Each end of a servo rotor needs a piece that closes off the rows of magnets and gives the balancer somewhere to add weight; at two per motor that makes 10,000 a year. It sits on a steel shaft of 35.04 mm against the end of a 160 mm core, and at the front it also fills the 5 mm between the core and a 38 mm shaft collar. The rotor weighs 4.4 kg, turns at up to 6000 rpm inside a 63 mm stator bore, reaches about 115 °C and must be balanced to G2.5.

Austenitic stainless steel is hardly magnetic, so the ring doesn't short-circuit the magnets at their ends. Grade 303 also turns and taps well.

It grows more than the shaft: about 0.02 mm more on 35 mm at 115 °C. I bore it to 34.96 mm, 0.08 mm under the shaft, which would leave some 0.06 mm of grip when hot if the ring stayed elastic. It doesn't quite: the fit asks for about 300 MPa of hoop stress at the bore, annealed 303 yields at some 240 MPa, and the tapped holes weaken the ring further. So it stretches a little for good, and I count on only about 0.03 mm of grip when hot. That is still some 50 MPa of pressure on the shaft, ample for a ring of 65 g. Heated to 250 °C, it opens by about 0.14 mm and slides on freely.

G2.5 at 6000 rpm allows 4 µm × 4,400 g, or about 17.5 g mm. Twelve M4 holes on a 49 mm circle take set screws. One 4 mm long weighs roughly 0.3 g and corrects about 7 g mm, and it stays within the ring's 5 mm. The outside is 59 mm, 2 mm clear of the stator all round.

CAD program (FreeCAD, mm):

```python
"""End ring. The rotor is balanced at both rings, to ISO 21940 G2.5, by set screws in these holes."""

import FreeCAD as App
import Part
from FreeCAD import Vector
from math import cos, radians, sin

SHRINK = 0.04
LEAD_IN = 0.5
CORE_SEAT_D = 35
END_RING_D = 59
END_RING_T = 5
BALANCE_PCD = 49
BALANCE_PLACES = 12
END_RING_SHRINK = 0.08  # the stainless rings go on at 250 C, and still grip when they outgrow the shaft in a hot rotor
END_RING_BORE = CORE_SEAT_D + SHRINK - END_RING_SHRINK


def turned(x, y, angle):
    a = radians(angle)
    return x * cos(a) - y * sin(a), x * sin(a) + y * cos(a)


def circle_of(pcd, angles):
    return [turned(pcd / 2, 0, a) for a in angles]


BALANCE_HOLES = circle_of(BALANCE_PCD, range(0, 360, 360 // BALANCE_PLACES))


def half_section(points):
    """The face of a round feature, through (radius, z)."""
    corners = [Vector(r, 0, z) for r, z in points]
    return Part.Face(Part.makePolygon(corners + corners[:1]))


def ring_points(inside, outside, length, c=LEAD_IN):
    a, b = inside / 2, outside / 2
    return [(a, c), (a + c, 0), (b - c, 0), (b, c), (b, length - c), (b - c, length), (a + c, length), (a, length - c)]


ring = half_section(ring_points(END_RING_BORE, END_RING_D, END_RING_T)).revolve(Vector(0, 0, 0), Vector(0, 0, 1), 360)
holes = [Part.makeCylinder(4 / 2, END_RING_T + 2, Vector(x, y, -1)) for x, y in BALANCE_HOLES]
ring = ring.cut(holes)

result = ring
Part.show(result)
```
